A benchtop machine's heavy deck lies on a sheet-metal cabinet, and four of these pieces tie the two together at the end walls (240 a year). Measured from the corner between the deck's underside and the wall's inner face, the deck has two M6 threads 45 and 65 mm inward, and the 2 mm wall has two 5.5 mm holes 47 and 129 mm down, all in one vertical plane. The cabinet is 163 mm deep inside. People will lift the machine by its deck, so the cabinet and its contents, 30 kg, may hang on only two of the four. Once the deck is down, only the wall's outside is within easy reach. The cabinet is dry but may be wiped with wet cloths.

The piece joins a horizontal face to a vertical one, so it is an angle: 4 mm 304 sheet, 30 mm wide, laser cut and bent once. The arm is 75 mm long and the leg 140 mm, which leaves material beyond the outermost holes.

Two brackets carrying 30 kg take 150 N each. If only the outer deck screw bears, the bend sees 150 x 65 = 9750 N mm. Its section modulus is 30 x 4² / 6 = 80 mm³, so the stress is 122 MPa, below 304's yield of about 205 MPa.

A nut would be hard to hold inside the closed cabinet. The leg itself is therefore tapped M4, and 4 mm gives more than five turns of thread. In the wall's 5.5 mm holes an M4 screw has 0.75 mm of play all round, which takes up errors of bend and deck. The arm has 6.6 mm clearance holes, because it is screwed to the deck first, on the bench.

The part in CadQuery (millimetres):

```python
"""Deck bracket."""

import cadquery as cq

CLEAR = {3: 3.4, 4: 4.5, 5: 5.5, 6: 6.6, 8: 9}
CABINET_TOP = 190
BRACKET_ZS = (61, 143)
BRACKET_HOLES = (45, 65)
BRACKET_W, BRACKET_T, BRACKET_LEG, BRACKET_ARM = 30, 4, 140, 75


def make_deck_bracket():
    """Hangs under the deck and is screwed to an end wall."""
    bracket = (
        cq.Workplane("XZ")
        .polyline([
            (BRACKET_ARM, 0),
            (0, 0),
            (0, -BRACKET_LEG),
            (BRACKET_T, -BRACKET_LEG),
            (BRACKET_T, -BRACKET_T),
            (BRACKET_ARM, -BRACKET_T),
        ])
        .close()
        .extrude(BRACKET_W / 2, both=True)
        .edges(cq.selectors.NearestToPointSelector((0, 0, 0)))
        .fillet(2 * BRACKET_T)
        .edges(cq.selectors.NearestToPointSelector((BRACKET_T, 0, -BRACKET_T)))
        .fillet(BRACKET_T)
    )
    deck_holes = (
        cq.Workplane("XY")
        .pushPoints([(x, 0) for x in BRACKET_HOLES])
        .circle(CLEAR[6] / 2)
        .extrude(-BRACKET_T)
    )
    wall_holes = (
        cq.Workplane("YZ")
        .pushPoints([(0, z - CABINET_TOP) for z in BRACKET_ZS])
        .circle(4 / 2)  # M4
        .extrude(BRACKET_T)
    )
    return bracket.cut(deck_holes).cut(wall_holes)


result = make_deck_bracket()
```
